We need a gear that turns the drive through a right angle, from a small spur gear to a 2 mm knurled steel shaft. Three go into each kit, so 150,000 a year.

Take the spur gear's axis as datum and measure forward along the shaft. The spur gear has 14 teeth, module 0.6, 20°. Its teeth lie 1.2 to 7.85 mm to one side of the shaft's axis. The shaft's rear end lies 5.1 mm forward. The shaft must turn 7 times for 11 turns of the spur gear, which makes 150 rpm. A console wall 7.9 to 9.5 mm forward has an open saddle 4.2 mm wide for this gear. The shaft is laid in from above and then moved 1.3 mm rearward into mesh. After that a cover fork drops in at 6.6 to 7.6 mm, with the same 4.2 mm opening. A bridge passes 8.1 mm above the shaft. Tooth force is up to 11.4 N, dry.

Eleven to seven against 14 teeth gives 22. I use face teeth on a disc, because they mesh with a plain spur gear, and that gear can shift along its axis without harm. The pitch plane lies 4.2 mm from the spur gear's axis. The teeth run from 6.4 to 7.5 mm radius, within the spur gear's face, and the 15.4 mm disc passes 0.4 mm under the bridge.

A 4 mm neck behind the disc runs in the saddle. The disc's back stands 1.6 mm from the wall, which allows the 1.3 mm slide into mesh. The fork then fills that gap with 0.3 mm of play and takes the push that would part the teeth. It is greatest at the rim, where the flanks lean 34°: 11.4 / cos 20° x sin 34° = 7 N.

I mould it in acetal, which runs dry in the saddle. The bore is 1.97 mm and, past its 0.4 mm lead-in, grips the knurled shaft over about 4 mm. At 11.4 N the teeth see roughly 36 MPa.

The part in CadQuery (millimetres):

```python
"""Rear crown. Z = 0 is its pitch plane, 4.2 mm forward of the spur gear's axis, and +Z points rearward, at that gear."""

import math
import cadquery as cq

DRAFT = 0.6  # degrees
TAPER = math.tan(math.radians(DRAFT))
LEAD = 0.4  # lead-in chamfers
DOWEL_HOLE = 1.97
ADDENDUM = 0.85
DEDENDUM = 1.15
CROWN_FACE = (0.97, 1.13)  # inner and outer end of a crown's teeth, as shares of its pitch radius
SELECT = 0.6
SELECTOR_TEETH = 14  # of the spur gear
REAR_CROWN_TEETH = (22, 22, 22, 28)


def crown_d(module, teeth):
    return round(module * teeth * CROWN_FACE[1] + 0.5, 1)


REAR_BACK = 2.1
REAR_NECK_END = 5.5
REAR_NECK = 4


def thinning(module):
    """Half the backlash of a pair."""
    return min(0.15 * module, 0.125)


def involute(angle):
    return math.tan(angle) - angle


def crown_teeth(module, teeth, pinion):
    """Face teeth for a spur pinion, the first on +X, pointing up; they thin and lean more toward the rim."""
    sections, radius, pressure = [], module * pinion / 2, math.radians(20)
    for share in CROWN_FACE:
        lean = math.acos(math.cos(pressure) / share)
        thick = share * (math.pi * module - 2 * radius * (math.pi / 2 / pinion + involute(pressure) - involute(lean))) - thinning(module)
        half = lambda h: thick / 2 - (h + radius * (share - 1)) * math.tan(lean)
        root, tip = -(DEDENDUM + 0.05) * module, ADDENDUM * module
        corners = [(-half(root), root), (half(root), root), (half(tip), tip), (-half(tip), tip)]
        x = share * module * teeth / 2
        sections.append(cq.Wire.makePolygon([cq.Vector(x, y, z) for y, z in corners], close=True))
    tooth = cq.Solid.makeLoft(sections, True)
    return cq.Workplane("XY").polarArray(0, 0, 360, teeth).eachpoint(lambda loc: tooth.moved(loc))


teeth = REAR_CROWN_TEETH[0]

# About its pitch plane, facing the spur gear
root = -DEDENDUM * SELECT
rim = crown_d(SELECT, teeth) / 2
neck_end = REAR_NECK / 2 - (REAR_NECK_END - REAR_BACK) * TAPER

# Disc, drafted neck and dowel hole, as (radius, z)
crown = (
    cq.Workplane("XZ")
    .polyline(
        [
            (DOWEL_HOLE / 2, root),
            (rim, root),
            (rim, -REAR_BACK),
            (REAR_NECK / 2, -REAR_BACK),
            (neck_end, -REAR_NECK_END),
            (DOWEL_HOLE / 2 + LEAD, -REAR_NECK_END),
            (DOWEL_HOLE / 2, -REAR_NECK_END + LEAD),
        ]
    )
    .close()
    .revolve(360, (0, 0, 0), (0, 1, 0))
    .union(crown_teeth(SELECT, teeth, SELECTOR_TEETH))
)

result = crown
```
